Two cross ties join the uprights of a forklift's outer mast, one above the other with 361.1 mm clear between them. The lift chains are anchored to the lower tie, 150 mm either side of the mast's middle plane, and each pulls it upward with up to 20 kN. Design the strut, one on each side, that passes part of this pull to the upper tie and makes the two ties work as one frame. The upper tie offers a landing 58 mm deep from front to back. Sideways there is room from 115 to 232 mm from the middle plane, between a hose clamp and the foot of a cylinder's bracket.

A strut between two flat plates can be a piece of flat bar with square ends. I use 50.8 × 25.4 mm S355, sawn to 361.1 mm and welded to both ties.

If one stay took the whole 20 kN, the stress would be 20,000 / 1,290 = 16 MPa. Its length is only 49 times its smaller radius of gyration, so buckling isn't a concern. The wide side lies across the mast, from 180.6 to 231.4 mm off the middle plane, close to the chain anchor but clear of the cylinder's bracket. That gap is only about 1 mm, and the bracket's foot reaches 2 mm behind the stay's front face. So at the lower tie I weld the stay in front and behind only, and stop the front weld 10 mm short of the outer edge. The 25.4 mm side leaves at least 10 mm of the upper tie free in front and behind for the welds.

The part in CadQuery (millimetres):

```python
"""Tie stay, the one at +y.

x runs backward from the truck's load axle, y from the mast's middle plane, z up from the floor.
The upper tie's landing lies from x = -50 to 8.
"""

import cadquery as cq

INCH = 25.4
PLATE_38 = 38.1
PLATE_51 = 50.8
MAST_TOP = 2080
MID_TIE = 1630
STAY_Y = 206
MID_TIE_TOP = MID_TIE + PLATE_51

stay = (
    cq.Workplane("XY", origin=(-40, STAY_Y, MID_TIE_TOP))
    .box(INCH, 2 * INCH, MAST_TOP - PLATE_38 - MID_TIE_TOP, centered=(False, True, False))
)

result = stay
```
